The plate closes the rear of a vacuum chamber and carries all its ports. Points are (x,z) from the chamber's axis, seen from the front.

- Chamber tube, of 6061 like the stubs: end 148x98 mm, corner radius 4, sealed from inside.
- Pump (0,17): stub with 25.9 mm spigot, 1 mm long, outside; pressed screen, 25.06x6 mm, inside.
- Gauge (-55,26): stub with 17.9 mm spigot, 1 mm long.
- Gas (55,26): taped R 1/8 fitting.
- Live feedthrough (0,-30): 11.7 mm sleeve, 20 mm shoulder inside, O-ring 14x1.5 under it, clamped with 600 N.
- Outside, M4: shield (35,-17), (-35,-43); thermostat (60,-4); support (±17,-66); earth (-70,-66).
- The plate passes through a cabinet opening 172 mm wide, from 61 above to 79 below the axis.
- 1 bar from outside, leak-tight; oxygen plasma inside.
- Yearly need: 150.

Ports on both faces, welded stubs and a sealing groove call for a plate milled from both sides. It is 6061-T6, like the parts welded to it.

Pressure doesn't set the thickness: over 140 x 90 mm, 12 mm of plate sees only about 3 MPa. The ports do. The screen's pocket takes 6 mm and the stub's seat 1 mm, which leaves a 5 mm web with a 22 mm hole. The blind M4 cores are 8.75 mm deep and leave 3.25 mm before the vacuum.

A recess 2 mm deep, 0.1 mm larger than the tube all round, locates the tube's end; the rim round it is 14 mm thick. The feedthrough's groove is 1.15 mm deep and squeezes its 1.5 mm O-ring by 23%.

Below the tube the plate runs on as an apron. The support and earth threads go right through it, as there is no vacuum behind them. At 164 x 132 mm, the plate passes the opening with 4 mm to spare on every side.

The part in build123d (millimetres):

```python
"""Back plate."""

from build123d import *

UP = (0, 0, 1)
FRONT = (0, -1, 0)
BACK = (0, 1, 0)
RIGHT = (1, 0, 0)
CUT = Mode.SUBTRACT
BOTH = (-1, 1)
PITCH = {3: 0.5, 4: 0.7, 5: 0.8, 6: 1}
CORE_RUN = 2.5  # pitches of core hole beyond a blind thread
KF = {16: (30, 17.2, 20, 16), 25: (40, 26.2, 28, 24)}  # ISO 2861: outside, recess, neck, bore
PIPE_D = 9.73
PIPE_CORE = 8.8
PIPE_TAP = 8
PIPE_DEPTH = 10
ROOM_W = 140
ROOM_H = 90
WALL = 5
TENON_WALL = 4
TENON_SEAT = 2
TENON_PLAY = 0.1
BACK_T, BACK_LAND, BACK_APRON, BACK_R = 12, 7, 25, 5
BACK_W, BACK_TOP, BACK_LOW = ROOM_W + 2 * (WALL + BACK_LAND), ROOM_H / 2 + WALL + BACK_LAND, -ROOM_H / 2 - WALL - BACK_APRON
PUMP_Z, SCREEN_D, SCREEN_T = 17, 25, 6
PUMP_HOLE = 22
GAUGE_HOLE = 8
PORT_X, PORT_Z = 55, 26  # gas on the right, gauge on the left
SPIGOT = 1
STUB_SEAT = {size: bore + 2 * SPIGOT for size, (*_, bore) in KF.items()}
FEED_Z = -30
FEED_HOLE = 12
BUSH_GROOVE = (13.8, 17.8)
THIN_GROOVE = 1.15
SHIELD_SCREW = (35, 13)
SHIELD_TAP = 7
CRADLE_X = 17
BOND_X = -70
APRON_SCREW_Z = -66
CUTOUT = (60, -4)


def facing(point, way=UP, across=None):
    return Plane(origin=point, z_dir=way, x_dir=across or (BACK if way[0] else RIGHT))


def at(point, way=UP, across=None):
    """The place of a piece whose own z axis points along way."""
    return Location(facing(point, way, across))


def span(size, middle=0):
    return middle - size / 2, middle + size / 2


def block(xs, ys, zs, mode=Mode.ADD):
    with Locations((min(xs), min(ys), min(zs))):
        Box(*(abs(b - a) for a, b in (xs, ys, zs)), align=Align.MIN, mode=mode)


def rods(d, starts, way, length, mode=Mode.ADD):
    with Locations(*[at(p, way) for p in starts]):
        Cylinder(d / 2, length, align=(Align.CENTER, Align.CENTER, Align.MIN), mode=mode)


def drill(d, starts, way, depth):
    rods(d, starts, way, depth, CUT)


def tap(d, starts, way, depth):
    """Blind metric threads with their deeper core holes."""
    drill(d - PITCH[d], starts, way, depth + CORE_RUN * PITCH[d])
    drill(d, starts, way, depth)


def pipe_port(starts, way):
    drill(PIPE_CORE, starts, way, PIPE_DEPTH)
    drill(PIPE_D, starts, way, PIPE_TAP)


def turned(profile, start=(0, 0, 0), way=UP, mode=Mode.ADD):
    """Revolves an outline of (radius, height) about an axis."""
    with BuildSketch(Plane(at(start, way) * Location(Plane.XZ))) as section:
        Polygon(*profile, align=None)
    revolve(section.sketch, Axis(start, way), mode=mode)


def face_groove(inner, outer, depth, start=(0, 0, 0), way=UP):
    turned([(inner / 2, 0), (outer / 2, 0), (outer / 2, depth), (inner / 2, depth)], start, way, CUT)


def tenon(play=0):
    """Width, height and corner radius of the chamber tube's milled ends, or of their recesses."""
    r = TENON_WALL + play
    return ROOM_W + 2 * r, ROOM_H + 2 * r, r


with BuildPart() as plate:
    block(span(BACK_W), (-TENON_SEAT, BACK_T), (BACK_LOW, BACK_TOP))
    fillet(plate.edges().filter_by(Axis.Y), BACK_R)
    with BuildSketch(Plane.XZ):  # locates the tube
        RectangleRounded(*tenon(TENON_PLAY))
    extrude(amount=TENON_SEAT, mode=CUT)
    drill(SCREEN_D, [(0, 0, PUMP_Z)], BACK, SCREEN_T)
    drill(PUMP_HOLE, [(0, 0, PUMP_Z)], BACK, BACK_T)
    drill(STUB_SEAT[25], [(0, BACK_T, PUMP_Z)], FRONT, SPIGOT)
    drill(GAUGE_HOLE, [(-PORT_X, 0, PORT_Z)], BACK, BACK_T)
    drill(STUB_SEAT[16], [(-PORT_X, BACK_T, PORT_Z)], FRONT, SPIGOT)
    drill(PIPE_CORE, [(PORT_X, 0, PORT_Z)], BACK, BACK_T)
    pipe_port([(PORT_X, BACK_T, PORT_Z)], FRONT)
    drill(FEED_HOLE, [(0, 0, FEED_Z)], BACK, BACK_T)
    face_groove(*BUSH_GROOVE, THIN_GROOVE, (0, 0, FEED_Z), BACK)
    tap(4, [(s * SHIELD_SCREW[0], BACK_T, FEED_Z + s * SHIELD_SCREW[1]) for s in BOTH] + [(CUTOUT[0], BACK_T, CUTOUT[1])], FRONT, SHIELD_TAP)
    drill(4, [(x, BACK_T, APRON_SCREW_Z) for x in (BOND_X, -CRADLE_X, CRADLE_X)], FRONT, BACK_T + TENON_SEAT)  # M4, below the vacuum wall

result = plate.part
```
